A bulkhead is needed in the nose of an unmanned survey aeroplane, to hold the shell's shape and the front end of a battery tray.

Positions are in mm: x forward, y left, z up from the ground.
- It stands across the fuselage at x 738. The shell there is about 232 wide at z 376 and reaches from z 318 to 466; its wall is 1.2.
- The tray butts against the rear face, with its top at z 336 and its underside at z 332. At 3 g it brings about 42 N.
- An airspeed sensor, 30 wide and 24 high, sits on the rear face at z 390. Its two M3 screws are at y ±20.
- Two air hoses pass from front to rear near the middle, at z 364 to 366.
- Damp air, 0 to 40 °C.
- 30 a year.

The load is small, so the frame mainly has to fit the shell and stay light. I cut it by laser from 4 mm plywood, which needs no tooling and gives the curved outline and every hole in one pass. The nose tapers here, so the outline is drawn in far enough for a square-cut edge to fit; epoxy fills the wedge.

A 130 x 30 mm window centred at z 358 lets both hoses through. Its lower edge is at z 343, which leaves solid wood behind the tray's edge at 332 to 336. Two 26 mm holes sit higher up, at y ±58.

The sensor's screws go into M3 T-nuts, so the frame has two 4.2 mm holes at y ±20. They lie in the solid band between the window and the upper holes.

The model, in CadQuery:

```python
"""Nose frame, drawn lying flat: x is the aeroplane's y (left), y is its z (up from the ground), and z runs forward from its x 738, the middle of the plate."""

import math
import cadquery as cq

EDGE_BOND = 0.02
POD_WALL = 1.2
PLY = 4
T_NUT = {3: (4.2, 3, 10, 0.8), 6: (7.5, 8, 19, 1.2)}  # barrel across and long, flange across and thick
POD = [
    (-606, 108, 416, 483, 328, 2.2, 2.8), (-520, 138, 428, 497, 309, 2.1, 2.9), (-440, 162, 445, 507, 293, 1.9, 2.9),
    (-340, 177, 447, 512, 284, 2.0, 2.8), (-220, 183, 449, 513, 283, 2.4, 2.7), (-100, 184, 452, 513, 283, 2.6, 2.6),
    (0, 184, 454, 513, 283, 2.9, 2.6), (80, 185, 447, 513, 283, 3.0, 2.6), (230, 186, 428, 529, 283, 2.6, 2.6),
    (380, 186, 411, 541, 283, 2.35, 2.5), (520, 182, 398, 536, 287, 2.2, 2.4), (640, 163, 386, 512, 299, 2.1, 2.3),
    (720, 128, 378, 477, 314, 2.0, 2.2), (780, 79, 371, 431, 332, 2.0, 2.1), (815, 32, 367, 391, 351, 2.0, 2.0),
    (830, 7, 366, 373, 359, 2.0, 2.0),
]
LEDGE = [(-606, 0), (-530, 0), (-480, 12), (-438, 53), (-400, 70), (-220, 62), (-40, 58), (0, 30), (25, 11), (90, 0), (830, 0)]  # x, how far the wing stub stands out
NOSE_FRAME_X = 738
ROOT_CHORD = 438
WING_FOIL = (0.14, 0.04)
CAMBER_AT = 0.4
EDGE = 0.9
EAR = (5, 2)
AIRSPEED = ((30, 24, 14), (0, 390))  # size, place on the plate
STEPS = 16  # outline points per corner


def along(rows, x):
    """The sizes at x, on curves that pass through the rows and never overshoot them."""
    k = min(max(sum(row[0] <= x for row in rows) - 1, 0), len(rows) - 2)

    def slope(i, c):
        p, q = ((rows[j + 1][c] - rows[j][c]) / (rows[j + 1][0] - rows[j][0]) for j in (max(i - 1, 0), min(i, len(rows) - 2)))
        return 2 * p * q / (p + q) if p * q > 0 else 0

    h = rows[k + 1][0] - rows[k][0]
    t = (x - rows[k][0]) / h
    return [(1 + 2 * t) * (1 - t) ** 2 * rows[k][c] + t * t * (3 - 2 * t) * rows[k + 1][c] + h * t * (1 - t) * ((1 - t) * slope(k, c) - t * slope(k + 1, c)) for c in range(1, len(rows[0]))]


def moved_in(poles, axis, depth):
    """The polygon with each side moved inward by depth(corner, normal)."""
    normals = [cq.Vector(axis).cross(b - a).normalized() for a, b in zip(poles, poles[1:])]
    return [p + (m * depth(k, m) + n * depth(k, n)) * (1 / (1 + m.dot(n))) for k, (p, m, n) in enumerate(zip(poles, [normals[0], *normals], [*normals, normals[-1]]))]


def shoulder(wide, low, high, full):
    """Corners round a quarter of a section; full is 2 for an ellipse and 5 for a rounded square."""
    return [(wide * y ** (2 / full), low + (high - low) * z ** (2 / full)) for y, z in ((0.98, 0.2), (0.85, 0.57), (0.57, 0.85), (0.2, 1))]


def foil(aft, chord, side, shape):
    """Height of a NACA four-digit section above (side 1) or below (side -1) its chord."""
    s, (thickness, camber) = aft / chord, shape
    half = 5 * thickness * (0.2969 * s ** 0.5 - 0.126 * s - 0.3516 * s ** 2 + 0.2843 * s ** 3 - 0.1036 * s ** 4)
    mean = camber * (1 - ((s - CAMBER_AT) / (CAMBER_AT if s < CAMBER_AT else 1 - CAMBER_AT)) ** 2)
    return chord * (half + side * mean) + EDGE * s


def pod_lines(x, side):
    """Half a fuselage section from the chine to the crown or keel; the ledge blends it into the wing root."""
    wide, chine, crown, keel, *full = along(POD, x)
    ledge, = along(LEDGE, x)
    high, blend = (crown - chine, chine - keel)[side < 0], math.tanh(ledge / 22)
    stub = math.hypot(foil(min(6 * math.log1p(math.exp(-x / 6)), ROOT_CHORD), ROOT_CHORD, side, WING_FOIL), 6) * blend
    a, b = 0.04 * high * (1 - blend) + stub - blend, 0.08 * high * (1 - blend) + stub + 3 * blend
    corners = [(wide + ledge, 0.08), (wide + ledge - 0.03 * a, a), (wide - 0.03 * b, b), *shoulder(wide * (1 - 0.13 * blend * (side > 0)), b, high, full[side < 0])]
    return [cq.Vector(x, y, chine + side * h) for y, h in corners]


def arch(lines, x, side, inset=0, thick=0):
    """A section from rim to rim, inset from the skin, and further where a plate of that thickness meets it at a slant."""
    here, aft, fore = ([*p, *(cq.Vector(v.x, -v.y, v.z) for v in p[::-1])] for p in (lines(x + dx, side) for dx in (0, -0.5, 0.5)))
    slant = lambda k, normal: abs((fore[k] - aft[k]).dot(normal))
    return moved_in(here, (side, 0, 0), lambda k, n: inset * math.hypot(1, slant(k, n)) + slant(k, n) * thick / 2)


def section(lines, x, thick, wall, bond):
    """Points on the outline of a frame that is bonded into the fuselage: a smooth curve that touches each side of the polygon at its middle."""
    up, down = (arch(lines, x, side, wall + bond, thick)[1:-1] for side in (1, -1))
    poles = [(p.y, p.z) for p in up + down[::-1]]
    points = []
    for p, q, r in zip([poles[-1], *poles], poles, [*poles[1:], poles[0]]):
        for t in (step / STEPS for step in range(STEPS)):
            points.append(tuple(((1 - t) ** 2 * a + (1 + 2 * t - 2 * t * t) * b + t * t * c) / 2 for a, b, c in zip(p, q, r)))
    return points


def ears(unit):
    size, (x, y) = unit
    return [(x + way * (size[0] / 2 + EAR[0]), y) for way in (1, -1)]


outline = section(pod_lines, NOSE_FRAME_X, PLY, POD_WALL, EDGE_BOND)
window = cq.Workplane("XY").box(130, 30, PLY).edges("|Z").fillet(14).translate((0, 358, 0))

result = (
    cq.Workplane("XY", origin=(0, 0, -PLY / 2))
    .spline(outline, periodic=True, parameters=[k / STEPS for k in range(len(outline) + 1)], makeWire=True)
    .extrude(PLY)
    .cut(window)
    .pushPoints([(-58, 412), (58, 412)])
    .circle(26 / 2)
    .cutThruAll()
    .pushPoints(ears(AIRSPEED))
    .circle(T_NUT[3][0] / 2)
    .cutThruAll()
)
```
